Design the fixed drum of a small spring brake for a recliner drive. A ring spring of flat wire sits inside and presses outward. It slips with 0.18 N m whenever the motor runs, and grips with up to 1.45 N m when the chair's load tries to turn the screw.

The spring is 13 mm long and measures about 21.4 mm across when free. Its drag is right in a bore of 21.0 mm, and it is pushed in from the rear end.

Two gearbox halves of glass-filled nylon close round the drum, in a bore of 24.5 mm that gives 13.7 mm of length. Their joint passes through the axis. On that joint, over the rear 3.2 mm, there is room out to a radius of 16.5 mm on both sides. This room is a slot 4.1 mm high through one rib on each side, and the rib is only 2 mm wide, from 14 to 16 mm off the axis. The drum must not turn in the plastic. Everything runs in grease, for 10,000 cycles, and we need 200,000 drums a year.

A spring that rubs on every stroke needs a hard, true bore, and the torque has to end in soft plastic. Sintered steel suits both: the press forms the drum and its holding features together, then the drum is hardened to about 50 HRC and its bore ground to 21.0 mm. Grinding matters because the drag hangs on only 0.4 mm of interference.

The outside is 24.4 mm, which leaves a wall of 1.7 mm, and the length of 13.6 mm covers the whole spring.

Two ears on the joint stop it from turning. They are 4 mm thick, 3 mm long and reach a radius of 16 mm. Each meets its rib only from 14 mm out to 15.4 mm, where its rounded corner starts. At 1.45 N m it presses there with about 49 N on some 4 mm2, about 12 MPa, which glass-filled nylon still bears. The closing halves trap them without a screw or a press fit.

At the ear end a 45 degree taper leads the spring in, from 22 mm at the face down to 21.0 mm at a depth of 0.5 mm. The free spring enters with 0.3 mm to spare all round, and the taper closes it to the bore as it is pushed in. A relief that narrows only to 21.4 mm leaves a square ledge 0.2 mm wide in front of the bore, on which the spring catches. Beyond the taper, 13.1 mm of straight bore remain.

The model, in FreeCAD:

```python
"""Brake drum. Its two ears lie between the gearbox's halves"""

import math

import FreeCAD as App
import Part
from FreeCAD import Vector

DRUM_D = 24.4
DRUM_BORE = 21
DRUM_L = 13.6
DRUM_EAR = (16, 4, 3)
EAR_FILLET = 0.6


def drum_ear():
    """The ear on +y, rounded at its tip and into the drum, closed by a chord inside the drum's wall."""
    R, f = DRUM_D / 2, EAR_FILLET
    w, tip = DRUM_EAR[1] / 2, DRUM_EAR[0]

    # centre of the root fillet, which touches both the drum and the ear's side
    cx = w + f
    cy = math.sqrt((R + f) ** 2 - cx ** 2)
    half = math.atan2(cy, cx) / 2
    k = f * math.sqrt(0.5)

    right = [
        Vector(cx * R / (R + f), cy * R / (R + f), 0),
        Vector(cx - f * math.cos(half), cy - f * math.sin(half), 0),
        Vector(w, cy, 0),
        Vector(w, tip - f, 0),
        Vector(w - f + k, tip - f + k, 0),
        Vector(w - f, tip, 0),
    ]
    left = [Vector(-p.x, p.y, 0) for p in right]

    outline = Part.Wire([
        Part.Arc(right[0], right[1], right[2]).toShape(),
        Part.LineSegment(right[2], right[3]).toShape(),
        Part.Arc(right[3], right[4], right[5]).toShape(),
        Part.LineSegment(right[5], left[5]).toShape(),
        Part.Arc(left[5], left[4], left[3]).toShape(),
        Part.LineSegment(left[3], left[2]).toShape(),
        Part.Arc(left[2], left[1], left[0]).toShape(),
        Part.LineSegment(left[0], right[0]).toShape(),
    ])
    return Part.Face(outline).extrude(Vector(0, 0, DRUM_EAR[2]))


stock = 0

r = DRUM_BORE / 2
ear = drum_ear()
drum = Part.makeCylinder(DRUM_D / 2, DRUM_L)
drum = drum.multiFuse([ear, ear.rotated(Vector(0, 0, 0), Vector(0, 0, 1), 180)]).removeSplitter()
drum = drum.cut(Part.makeCylinder(r - stock, DRUM_L + 2, Vector(0, 0, -1)))
drum = drum.cut(Part.makeCone(r + 0.5, r - 0.5, 1))  # the taper runs out into the bore and leads the spring in

result = drum
Part.show(result)
```
